In a robot arm's joint this ring turns with the output and joins bearing, end cap and next link. The joint's axis is z, and z = 0 is the split between fixed and turning halves.
- A fixed nose, 59 in diameter, stands inside it, with a seal of 1.5 mm cord next to the split.
- Bearing: 63.5 outside, 6.35 wide, from z = 8.5. Its outer ring must not creep.
- The cap lands at z = 17.15, with six M2.5 screws on a 69 circle, from 0 degrees, which reach 4.5 in. Its spigot, 63.486 in diameter, reaches in to z = 15.15 and presses on the bearing's outer ring through a shim; the ring must centre it.
- The link's collar has a 74.5 bore and butts at z = 1.25. Six radial M3 screws enter at z = 5.6, from 30 degrees.
- A cover leaves 78.8 in diameter below z = 1.25.
- Torque 37 N m at peak. Thirty a year, from a lathe that holds IT7.

All faces are round about one axis, so the ring is turned from 6061-T6 tube and then tapped in a jig. The bearing's seat needs a closer fit than IT7, so it is ground, 0.01 under the bearing's 63.5 for a light press.

- A shoulder at z = 8.5 stops the bearing's outer ring, which the cap clamps from the other side. The seat is ground right through to the end face, so that it also centres the cap's spigot, with 0.004 of play.
- The shoulder's lip clears the nose by 0.2. At the split it opens to a gland 1.25 deep, which squeezes the 1.5 cord by 0.25.
- The outside is 74.47, a sliding fit in the collar. A 78 bead at the split gives the collar its stop.
- Six radial M3 threads carry 37 / 0.0372 / 6 = 166 N each. They lie midway between the axial M2.5 threads.

The part in FreeCAD (millimetres):

```python
"""Large output ring."""

import math

import FreeCAD as App
import Part
from FreeCAD import Vector

Z = Vector(0, 0, 1)
PITCH = {2.5: 0.45, 3: 0.5}
CORE = {2.5: 2.05, 3: 2.5}
LEAD_IN = 0.3


def polar(radius, angle):
    return radius * math.cos(math.radians(angle)), radius * math.sin(math.radians(angle))


def circle_of(radius, count, start=0):
    return [polar(radius, start + k * 360 / count) for k in range(count)]


def turned(points):
    """The solid that the outline through points (r, z) makes about z."""
    corners = [Vector(r, 0, z) for r, z in points]
    return Part.Face(Part.makePolygon(corners + corners[:1])).revolve(Vector(0, 0, 0), Z, 360)


def edge_broken(corners):
    """Corners (r, z) or (r, z, chamfer) with the chamfers worked in."""
    points, out = [Vector(c[0], c[1], 0) for c in corners], []
    for k, (p, corner) in enumerate(zip(points, corners)):
        if len(corner) < 3:
            out.append(corner)
            continue
        for q in (points[k - 1], points[(k + 1) % len(points)]):
            cut = p + (q - p).normalize() * corner[2]
            out.append((cut.x, cut.y))
    return out


def tapped(at, along, size, depth):
    """A coarse thread of that depth; the drill goes two pitches further."""
    return at, along, CORE[size], depth + 2 * PITCH[size], size, depth


def tapped_through(at, along, size, wall):
    return tapped(at, along, size, wall + 2 * PITCH[size])


def drills(bores):
    """The room that each drill and tap takes."""
    rooms = []
    for at, along, d, depth, thread, thread_depth in bores:
        r, mouth = d / 2, thread / 2
        room = turned([(0, 0.01), (mouth, 0.01), (mouth, -thread_depth), (r, -thread_depth), (r, -depth), (0, -depth - 0.6 * r)])
        room.Placement = App.Placement(at, App.Rotation(Z, along * -1))
        rooms.append(room)
    return rooms


class Actuator:
    """The sizes of one actuator, and those that follow from them."""

    split, cap_t = 0.25, 3.5

    def __init__(self, case_d, bead_d, bead, radial, radial_z, nose_d, bearing, bearing_z,
                 cap_pcd, cap_screw, cap_screws, cap_screw_length):
        self.case_d, self.bead_d, self.bead = case_d, bead_d, bead
        self.radial, self.radial_z = radial, radial_z
        self.nose_d, self.bearing, self.bearing_z = nose_d, bearing, bearing_z
        self.cap_pcd, self.cap_screw = cap_pcd, cap_screw
        self.cap_screws, self.cap_screw_length = cap_screws, cap_screw_length
        self.bearing_end = self.bearing_z + self.bearing[2]
        self.ring_end = self.bearing_end + LOCKNUT_T + 0.2
        self.outer_seat = self.bearing[1] - SEAT_GRIP


SEAT_GRIP = 0.01  # the output bearing's press
LOCKNUT_T = 2.1
LARGE = Actuator(case_d=74.5, bead_d=78, bead=1.25, radial=3, radial_z=5.6,
                 nose_d=59, bearing=(50.8, 63.5, 6.35), bearing_z=8.5,
                 cap_pcd=69, cap_screw=2.5, cap_screws=6, cap_screw_length=8)
RADIAL_SCREWS, RADIAL_START = 6, 30  # they lie between the axial screws


def radial_spots(size, radius, start):
    """Points and inward directions of one row of radial screws, on the output's side of the split."""
    return [(Vector(x, y, size.radial_z), Vector(-x, -y, 0).normalize()) for x, y in circle_of(radius, RADIAL_SCREWS, start)]


def output_ring_profile(s):
    lip, gland, seat, case = s.nose_d / 2 + 0.2, s.nose_d / 2 + 1.25, s.outer_seat / 2, s.case_d / 2 - 0.015
    return [(gland, s.split, LEAD_IN), (s.bead_d / 2, s.split), (s.bead_d / 2, s.bead), (case, s.bead),
            (case, s.ring_end, 0.5), (seat, s.ring_end, LEAD_IN), (seat, s.bearing_z), (lip, s.bearing_z),
            (lip, s.split + 1.7), (gland, s.split + 1.7)]


def output_ring_holes(s):
    holes = [tapped(Vector(x, y, s.ring_end), Z * -1, s.cap_screw, s.cap_screw_length - s.cap_t + 0.8)
             for x, y in circle_of(s.cap_pcd / 2, s.cap_screws)]
    return holes + [tapped_through(p, way, s.radial, (s.case_d - s.nose_d) / 2)
                    for p, way in radial_spots(s, s.case_d / 2, RADIAL_START)]


s = LARGE
profile = output_ring_profile(s)
holes = output_ring_holes(s)

piece = turned(edge_broken(profile))
result = piece.cut(drills(holes))
Part.show(result)
```
